A removable sheet-steel box covers the pump's motor and valves on top of an oil tank. It needs something to be screwed to at each end, and the tank must stay oil-tight.

Datum: the tank's top face, 5 mm steel, and the box's end wall. The box is 3 mm thick, open below, and 353 mm wide inside. Each end wall has two 5.5 mm holes, 220 mm apart and 12.5 mm above the tank, for M5 x 12 screws put in from outside. The part stands inside the wall and touches it.

The box rests on the tank by itself, so the screws only keep it in place. Oil film, indoors. Two for each machine: 120 a year.

Screws into the tank's roof would be leak paths, so the threads go into a separate bar that is welded on top. It is S235, like the tank, and sawn from 25 x 20 mm flat stock to 300 mm. That leaves 26.5 mm at each end inside the box, enough to drop the box over it without lining it up exactly from side to side. Lengthwise the end walls are 1154 mm apart inside, and bars welded hard against both would leave the box no room. Each bar therefore stands 1 mm further in, which makes 1152 mm over the pair; the screws then pull the thin wall up to it. The weld runs along the bar's inner side and its ends only, as a bead on the outer side would keep the box from sitting on the tank.

Two M5 holes, 220 mm apart and at half the bar's height, match the box. They are tapped right through the 20 mm, which is easier than a blind thread. An M5 x 12 screw has 9 mm of thread in the bar after the 3 mm sheet, nearly twice its diameter.

The model, in FreeCAD:

```python
"""Step lug. The tank's top is at z = 0, and the screws pull the box's end wall up to the side at y = -10."""

import FreeCAD as App
import Part
from FreeCAD import Vector

STEP_LUG = (300, 20, 25)
STEP_SCREWS = 5, (-110, 110)  # thread diameter, places along x


def make_step_lug():
    length, width, height = STEP_LUG
    d, places = STEP_SCREWS
    lug = Part.makeBox(length, width, height, Vector(-length / 2, -width / 2, 0))
    holes = [Part.makeCylinder(d / 2, width, Vector(x, -width / 2, height / 2), Vector(0, 1, 0)) for x in places]
    return lug.cut(holes)


result = make_step_lug()
Part.show(result)
```
